Quantity first: 200,000 a year, one per micro servo. The part is the driven wheel of the second-last gear stage, and it must turn its own pinion without slipping.

Take z = 0 at its underside. The driving pinion has 12 teeth of module 0.15, 20 degrees, shifted +0.4, on an axis 4.07 mm away. Its teeth span z -0.35 to 0.95 mm, and the stage ratio is 3.5. The wheel's own pinion offers a stub with the same 12-tooth form, 1.83 mm over the tips and 1.52 mm at the roots, from z 0 to a shoulder at 0.7 mm. Neighbouring wheels overlap it with faces at z -0.35 and 1.05 mm. A sleeve 1.35 mm across stands 4.07 mm from the wheel's axis.

Stall torque is 14 mN m, with grease.

The ratio asks for 42 teeth, shifted -0.4 to suit the pinion. That makes the wheel 6.56 mm across, which passes the sleeve by 0.12 mm. It is a slice of drawn C360 brass gear rod, drilled, parted and broached, so no tooth is hobbed.

The face is 0.7 mm, which fills the stub and stays 0.35 mm from the wheels on both sides. At stall the tooth force is 14 / 3.15 = 4.4 N. With a form factor near 0.3, the root stress is 4.4 / (0.7 x 0.15 x 0.3) = about 140 MPa, roughly half the yield of drawn brass.

A round press fit alone would rely on friction. The bore is broached to the stub's twelve teeth instead, and they carry the torque. It is 1.80 mm over the tips, 0.03 mm tight to centre the wheel, and 1.6 mm between them, clear of the stub's roots.

The model, in build123d:

```python
"""Fourth wheel."""

from math import acos, cos, pi, radians, sin, tan
from build123d import *

MODULE, PRESSURE_ANGLE, SHIFT, THINNING = 0.15, 20, 0.4, 0.01
PINION_ADDENDUM, WHEEL_ADDENDUM, PINION_DEDENDUM, WHEEL_DEDENDUM = 1, 1.25, 1.35, 1.25  # in modules
PINION_TEETH, FIRST_TEETH, WHEEL_TEETH = 12, 24, 42
WHEEL_FACE = {1: 0.5, 2: 0.5, 3: 0.5, 4: 0.7}
STUB_D = 1.8
WHEEL_BORE = 1.6


def polar(r, angle):
    return r * cos(angle), r * sin(angle)


def tip_diameter(teeth):
    return MODULE * (teeth + 2 * (PINION_ADDENDUM + SHIFT if teeth == PINION_TEETH else WHEEL_ADDENDUM - SHIFT))


def gear_plan(teeth):
    """Involute teeth with round roots, the first one on +x. Pinions are shifted out and wheels in by the same amount."""
    shift, dedendum = (SHIFT, PINION_DEDENDUM) if teeth == PINION_TEETH else (-SHIFT, WHEEL_DEDENDUM)
    pitch, tip, angle = MODULE * teeth / 2, tip_diameter(teeth) / 2, radians(PRESSURE_ANGLE)
    base, root = pitch * cos(angle), pitch + MODULE * (shift - dedendum)
    foot = max(base, root + 0.38 * MODULE)
    low = min(foot, root + MODULE / 2)

    def half(r):
        roll = acos(min(1, base / r))
        return (MODULE * (pi / 2 + 2 * shift * tan(angle)) - THINNING) / (2 * pitch) + tan(angle) - angle - tan(roll) + roll

    flank, edges = (foot, foot + 0.45 * (tip - foot), tip), []
    for k in range(teeth):
        here, beyond = 2 * pi * k / teeth, 2 * pi * (k + 1) / teeth
        gap = (here + half(foot), (here + beyond) / 2, beyond - half(foot))
        edges += [Edge.make_three_point_arc(*[polar(r, here + side * half(r)) for r in flank]) for side in (-1, 1)]
        edges.append(Edge.make_three_point_arc(*[polar(tip, here + side * half(tip)) for side in (-1, 0, 1)]))
        edges.append(Edge.make_three_point_arc(*[polar(r, a) for r, a in zip((low, root, low), gap)]))
        if foot > low:
            edges += [Edge.make_line(polar(low, a), polar(foot, a)) for a in gap[::2]]
    return Face(Wire(edges))


def stub_plan():
    """A wheel's bore: the pinion's teeth as far as the stub's tips, clear of their roots."""
    with BuildSketch() as plan:
        add(gear_plan(PINION_TEETH))
        Circle(STUB_D / 2, mode=Mode.INTERSECT)
        Circle(WHEEL_BORE / 2)
    return plan.face()


n = 4

with BuildPart() as part:
    extrude(gear_plan(FIRST_TEETH if n == 1 else WHEEL_TEETH), WHEEL_FACE[n], dir=(0, 0, 1))
    extrude(stub_plan(), WHEEL_FACE[n], dir=(0, 0, 1), mode=Mode.SUBTRACT)

result = part.part
```
